Behind a router's beam, an energy chain 74 mm wide needs a floor for its lower run, and the six lines in it need a panel to end in. Take the chain's fixed pivot as zero along the beam and the centre of the beam's 8 mm T-slot, on its back face, as zero for height and depth: the chain is centred 58 mm behind the face with its floor 45.5 mm below the slot, and its lower run reaches back to -403 mm. Its end bracket takes M4 screws at +14 mm, 22 mm either side of centre, and an 81 mm wide line grip takes two at +50 mm, 34.5 mm either side; the six panel connectors have M12 threads and nuts 18 mm across flats, and one of them carries the spindle's 220 V. The moving end passes 138 mm above the floor, chain and lines weigh under 3 kg, and 300 trays are needed a year.

The load is small, so 2 mm sheet is enough. 5052 bends at an inside radius of 2 mm without cracking, and needs only a thin anodised coat against damp.

The floor runs from -407 to +138 mm. A leg 59 mm high lies against the beam and takes three M6 screws, 230 mm apart, into the T-slot. A 20 mm rim stiffens the outer edge and keeps the chain in, with 6 mm beside it. At the end a wall 57 mm high holds the connectors in two rows of three, 24 mm apart, which leaves room between their nuts. That wall is only 74 mm wide, so its bend stays clear of leg and rim and the corners need no seam.

Holes of 5.4 mm take clinch nuts, because 2 mm of aluminium is too thin for M4 threads. Everything is cut in one laser job and bent three times.

The tray holds a 220 V connector and its anodised coat insulates it from the beam, so a loose live wire could make it live. The floor therefore has a 4.5 mm hole at +100 mm, 15 mm behind the beam's face, with the coat taken off round it, for an M4 screw, a toothed washer and a lead to the machine's protective earth.

CAD program (OpenSCAD, mm):

```openscad
/*
Cable tray. The chain's lower run lies in it.

x runs back from the beam's front face, y along the beam from its end, z up from its mid-height; the brief's zero is at (125, 502, -47.5).
*/

$fn = 96;
eps = 0.01;

function both(size, about = 0) = [about - size, about + size];
function row(count, pitch, about = 0) = [for (k = [0:count - 1]) about + (k - (count - 1) / 2) * pitch];

CLEARANCE_M4 = 4.5;
CLEARANCE_M6 = 6.6;
BEAM_L = 1000;
BEAM_D = 125;
REAR_SLOT_Z = 47.5;
X_ENDS = [110, 150];
SPINDLE_LINES = [8, 8, 8];  // spindle cable, water in and water out
Z_CABLES = [7, 6, 6];  // motor, encoder and signal cable
LANE_PITCH = 10;
LINE_D = concat(SPINDLE_LINES, Z_CABLES);
GRIP_LAND = 5.5;
CLINCH_HOLE = 5.4;
SHEET_T = 2;
SOCKET_HOLE_D = 12.3;
CHAIN_X = 183;
CHAIN_SCREWS = [for (x = both(22)) [x, 14]];
CHAIN_GRIP_Y = 50;
CHAIN_Y = 22;
CHAIN_FIXED_Y = (X_ENDS[0] + BEAM_L - X_ENDS[1]) / 2 + CHAIN_Y;
TRAY_Y = [95, 640];
TRAY_Z = -95;
TRAY_END_X = 228;
TRAY_LEG = 59;
TRAY_RIM = 20;
TRAY_WALL = 57;
TRAY_TAB_X = both(37, CHAIN_X);
SOCKET_PITCH = 24;
TRAY_SCREWS = [for (y = row(3, 230, (TRAY_Y[0] + TRAY_Y[1]) / 2)) [y, -REAR_SLOT_Z]];
TRAY_SOCKETS = [
    for (p = [[-1, 1], [-1, 0], [0, 0], [0, 1], [1, 0], [1, 1]])
        [CHAIN_X + p[0] * SOCKET_PITCH, TRAY_Z + 20 + p[1] * SOCKET_PITCH]
];  // in the lanes' order, with the water below

LANES = row(len(LINE_D), LANE_PITCH);
GRIP_SCREW_X = max([for (k = [0:len(LINE_D) - 1]) abs(LANES[k]) + LINE_D[k] / 2]) + GRIP_LAND;

// The clinch nuts for one end of the chain and for the grip behind it.
function chain_nuts(pivot_y) = concat(
    [for (p = CHAIN_SCREWS) [CHAIN_X + p[0], pivot_y + p[1]]],
    [for (x = both(GRIP_SCREW_X, CHAIN_X)) [x, pivot_y + CHAIN_GRIP_Y]]
);

TRAY_NUTS = chain_nuts(CHAIN_FIXED_Y);
TRAY_EARTH = [BEAM_D + 15, CHAIN_FIXED_Y + 100];  // for the earth lead's M4 screw; the coat is taken off round it
TRAY_WALL_Y = TRAY_Y[1] + 2 * SHEET_T;

// A hole up along z from the origin, open at both ends.
module bore(diameter, depth) {
    translate([0, 0, -eps])
        cylinder(d = diameter, h = depth + 2 * eps);
}

// The section of a sheet that lies on `level` from `start`, and is bent up to `top` with its outside at `corner`.
module flange(start, corner, level, top) {
    side = sign(corner - start);
    t = side * SHEET_T;
    bend = [corner - 2 * t, level + 2 * SHEET_T];
    step = 360 / $fn;
    polygon(concat(
        [[start, level]],
        [for (a = [0:step:90]) bend + 2 * SHEET_T * [side * sin(a), -cos(a)]],
        [[corner, top], [corner - t, top]],
        [for (a = [0:step:90]) bend + SHEET_T * [side * cos(a), -sin(a)]],
        [[start, level + SHEET_T]]
    ));
}

module tray() {
    difference() {
        union() {
            translate([0, TRAY_Y[1], 0])
                rotate([90, 0, 0])
                    linear_extrude(TRAY_Y[1] - TRAY_Y[0]) {
                        flange(CHAIN_X, BEAM_D, TRAY_Z, TRAY_Z + TRAY_LEG);
                        flange(CHAIN_X, TRAY_END_X, TRAY_Z, TRAY_Z + TRAY_RIM);
                    }
            // the end wall's foot runs into the floor
            translate([TRAY_TAB_X[0], 0, 0])
                rotate([90, 0, 90])
                    linear_extrude(TRAY_TAB_X[1] - TRAY_TAB_X[0])
                        flange(TRAY_Y[1] - SHEET_T, TRAY_WALL_Y + SHEET_T, TRAY_Z, TRAY_Z + TRAY_WALL);
        }
        for (p = TRAY_SCREWS)
            translate([BEAM_D, p[0], p[1]])
                rotate([0, 90, 0])
                    bore(CLEARANCE_M6, SHEET_T);
        for (p = TRAY_NUTS)
            translate([p[0], p[1], TRAY_Z])
                bore(CLINCH_HOLE, SHEET_T);
        translate([TRAY_EARTH[0], TRAY_EARTH[1], TRAY_Z])
            bore(CLEARANCE_M4, SHEET_T);
        for (p = TRAY_SOCKETS)
            translate([p[0], TRAY_WALL_Y, p[1]])
                rotate([-90, 0, 0])
                    bore(SOCKET_HOLE_D, SHEET_T);
    }
}

tray();
```
